Three straps meet on the left chest of a back-support vest, and this pad joins them and spreads their pull over the ribs. From a datum in its middle, x outward and y up, the shoulder strap's lap begins at (5, 81) and runs 38 mm at 72 degrees to the x axis; it pulls with up to 200 N. The lap of the chest buckle's tab, also 38 mm, is centred on (-18, -5) and points inward, with a buckle 31 mm wide beyond it. The girth strap starts at (20, -13), runs outward and down at 33 degrees, and is sewn over its first 38 mm. All the webbing is 25 mm wide. Worn over a shirt and machine-washed; 3,000 a year.

Three pulls in three directions give a three-pointed panel, each point lying along its strap. It is die-cut as one piece from 5 mm laminate of face cloth and spacer knit, about 165 × 188 mm, so that the pull passes from strap to strap through unbroken cloth.

The neck is 42 mm wide at the top, 17 mm more than the webbing, and it ends level with the shoulder lap. The lap slants across it: its lower inner corner comes within 4 mm of the pad's edge, so it is sewn there through the edge tape, which laps 8 mm over the pad. The inner point runs on to x = -79, so that the half of the buckle held by the tab lies over padding. The outer point follows the girth strap round the ribs.

Each arm rolls about its own straight folds: 31 degrees at the neck, 48 outside and 25 inside. The folds of different arms don't cross, so the flat cut lies without puckers. The points have radii of 12 and 16 mm, which binding tape can follow.

The part in CadQuery (millimetres):

```python
"""Left chest pad, draped as worn: the wearer faces -y, his left is +x and z is up.

The brief's datum lies at (102, -99, 403), on the face toward the body. The outline and the folds are measured from it in the flat cut.
"""

import math
import cadquery as cq

PAD_T = 5  # face cloth laminated on the roll to an open 3D spacer knit, and cut as one
CHEST_SEAT = (102, -99, 403, 20, 3, 2)
CHEST_OUTLINE = [(-3, 120, 12), (39, 118, 12), (35, 33, 90), (89, -33, 16), (72, -74, 16), (-15, -37, 200), (-79, -24, 16), (-78, 15, 16), (-21, 36, 55)]
CHEST_FOLDS = [[(8, 60, 95, 23, 50), (9, 88, 93, 8, 75)], [(42, -8, -14, 25, 30), (62, -16, -11, 23, 35)], [(-46, -5, 183, 25, 25)]]


def heading(degrees):
    return cq.Vector(math.cos(math.radians(degrees)), math.sin(math.radians(degrees)), 0)


class Fold:
    """Cloth that lies in the plane `before` rolls about an axis. start, way and width give the rolled strip in the pattern."""

    def __init__(self, before, centre, way, angle):
        self.before, self.centre, self.way, self.angle = before, centre, way, angle
        self.axis = cq.Vector(-way.y, way.x, 0)
        self.start = cq.Vector(centre.x, centre.y, 0)
        self.width = abs(centre.z * math.radians(angle))
        self.after = self.plane(self.width)

    def depth(self, point):
        return (point - self.start).dot(self.way)

    def plane(self, depth):
        """The pattern's plane where it touches the roll, that far into the fold."""
        roll = cq.Location(self.centre, self.axis, self.angle * depth / self.width)
        return self.before * roll * cq.Location(self.way * -depth - self.centre)

    def divide(self, face, depth):
        """The parts of a pattern before and beyond a line that far into the fold."""
        line = cq.Face.makePlane(1000, 1000, self.start + self.way * depth, self.way)
        parts = face.split(line).Faces()
        return [f for f in parts if self.depth(f.Center()) < depth], [f for f in parts if self.depth(f.Center()) > depth]


class Drape:
    """A surface that unrolls: a flat seat, and arms of folds that lead away from it."""

    def __init__(self, seat, arms):
        self.seat, self.arms = seat, arms

    def patches(self, pattern):
        """The pattern in flat and rolled patches, each with its plane or its fold."""
        rest, out = [pattern], []
        for arm in self.arms:
            parts = [arm[0].divide(face, 0) for face in rest]
            rest, ahead = [f for near, _ in parts for f in near], [f for _, far in parts for f in far]
            for last, fold in zip([None, *arm], arm):
                corners = [fold.depth(v.Center()) for face in ahead for v in face.Vertices()]
                for depth in sorted({0, fold.width, *(round(d, 6) for d in corners if 0.01 < d < fold.width - 0.01)})[last is None:]:
                    parts = [fold.divide(face, depth) for face in ahead]
                    out += [(f, fold if depth else fold.before) for near, _ in parts for f in near]
                    ahead = [f for _, far in parts for f in far]
            out += [(face, arm[-1].after) for face in ahead]
        return out + [(face, self.seat) for face in rest]

    def ply(self, pattern, low, high):
        """The solid between two heights over the pattern."""
        patches, skin = self.patches(pattern), []
        heights = [cq.Vector(0, 0, h) for h in (low, high)]
        middles = [edge.positionAt(0.5) for face, _ in patches for edge in face.Edges()]
        for face, on in patches:
            rim = [edge for edge in face.Edges() if sum((edge.positionAt(0.5) - m).Length < 1e-4 for m in middles) == 1]
            if isinstance(on, cq.Location):
                skin += [face.moved(on * cq.Location(h)) for h in heights]
                rails = [[edge.moved(on * cq.Location(h)) for h in heights] for edge in rim]
            else:
                rails = []
                for edge in rim:
                    count = 5 + round(abs(on.angle * (on.depth(edge.positionAt(1)) - on.depth(edge.positionAt(0))) / on.width) / 10)
                    points = sorted((edge.positionAt(k / count) for k in range(count + 1)), key=on.depth)
                    depths = [on.depth(p) for p in points]
                    planes, shares = [on.plane(d) for d in depths], [(d - depths[0]) / (depths[-1] - depths[0]) for d in depths]
                    rails.append([
                        cq.Edge.makeSpline(
                            [cq.Vector((plane * cq.Location(p + h)).toTuple()[0]) for plane, p in zip(planes, points)],
                            parameters=shares,
                        )
                        for h in heights
                    ])
                skin += [cq.Face.makeRuledSurface(*pair) for pair in zip(*rails)]
            skin += [cq.Face.makeRuledSurface(*pair) for pair in rails]
        return cq.Solid.makeSolid(cq.Shell.makeShell(skin)).fix()


def panel(seat, arms, side=1):
    """The drape of a pad from its seat and its rows of folds; side -1 gives the right one."""
    x, y, z, yaw, pitch, roll = seat
    base = (
        cq.Location((side * x, y, z), (0, 0, 1), side * yaw)
        * cq.Location((0, 0, 0), (1, 0, 0), 90 + pitch)
        * cq.Location((0, 0, 0), (0, 0, 1), side * roll)
    )
    folded = []
    for rows in arms:
        plane, arm = base, []
        for u, v, across, angle, radius in rows:
            way = heading(across if side > 0 else 180 - across)
            centre = cq.Vector(side * u, v, -math.copysign(radius, angle)) - way * (abs(math.radians(angle)) * radius / 2)
            arm.append(Fold(plane, centre, way, angle))
            plane = arm[-1].after
        folded.append(arm)
    return Drape(base, folded)


def pattern(corners):
    """A flat pattern from its corners and their radii."""
    flat = cq.Face.makeFromWires(cq.Wire.makePolygon([cq.Vector(x, y, 0) for x, y, _ in corners], close=True))
    for x, y, radius in corners:
        corner = min(flat.Vertices(), key=lambda v: (v.Center() - cq.Vector(x, y, 0)).Length)
        flat = flat.fillet2D(radius, [corner])
    return flat


drape = panel(CHEST_SEAT, CHEST_FOLDS)
outline = pattern(CHEST_OUTLINE)
low = 0
thickness = PAD_T

piece = drape.ply(outline, low, low + thickness)

result = cq.Workplane(obj=piece)
```
